An omnidirectional wheel rolls on a circle of 130 mm radius, made up of free-turning rollers. At twelve places a 5 mm thick bracket carries a short axle, square to the wheel's radius and 121 mm from its centre, with one tread piece on each side of the bracket. Design that tread piece. It sits on a nylon core 8 mm across and 10.3 mm long, centred 7.9 mm from the bracket's middle plane; a clip stands at 13.3 mm. A pair bears 100 N standing and 300 N over kerbs, on wet paving. The yearly need is 4,800.

To run smoothly, the tread must follow the wheel's circle. Its radius is therefore 8.97 mm beside the bracket and 8.37 mm at the outer end. A plain cylinder would stand 0.6 mm proud there and knock once per roller.

The rubber runs from 3.0 to 12.8 mm, 0.5 mm clear of bracket and clip. The core is longer by 0.25 mm at each end, so nylon takes the rubbing.

Natural rubber grips and is compression-moulded straight onto the core; 4,800 a year repays a simple mould. Rubber does not hold to nylon by itself, so the core is first coated with a bonding agent that cures with the rubber. As the wheel turns, its point of contact passes from one piece to the other, so in a kerb blow a single piece can carry all 300 N, or 300 / (8 × 9.8) = 3.8 MPa over the core's projected area. One groove, 1 mm wide and deep, splits the tread into two ribs and narrows toward its floor, so the rubber leaves the mould.

CAD program (CadQuery, mm):

```python
"""Small roller. z runs along the axle, away from the bracket; its zero is the tread's middle, 7.9 mm from the bracket's middle plane."""

import math
import cadquery as cq

OMNI_R = 130

SMALL_AT = 121
SMALL_ENDS = (3, 12.8)
SMALL_CORE = (5.2, 8, 10.3)


def ribbed(at, start, end, ribs, groove):
    """The crown of a roller whose axle lies at that radius: it follows the wheel's circle."""
    crown, step = lambda z: math.sqrt(OMNI_R ** 2 - z ** 2) - at, (end - start + groove) / ribs
    points = []
    for k in range(ribs):
        a, b = start + k * step, start + (k + 1) * step - groove
        points += [(crown(a) - groove, a - groove / 4), (crown(a), a), (crown(b), b), (crown(b) - groove, b + groove / 4)]
    return points[1:-1]


profile = [(SMALL_CORE[1] / 2, SMALL_ENDS[0]), *ribbed(SMALL_AT, *SMALL_ENDS, 2, 1), (SMALL_CORE[1] / 2, SMALL_ENDS[1])]

result = (
    cq.Workplane("XZ")
    .polyline([(r, z - sum(SMALL_ENDS) / 2) for r, z in profile])
    .close()
    .revolve(360, (0, 0, 0), (0, 1, 0))
)
```
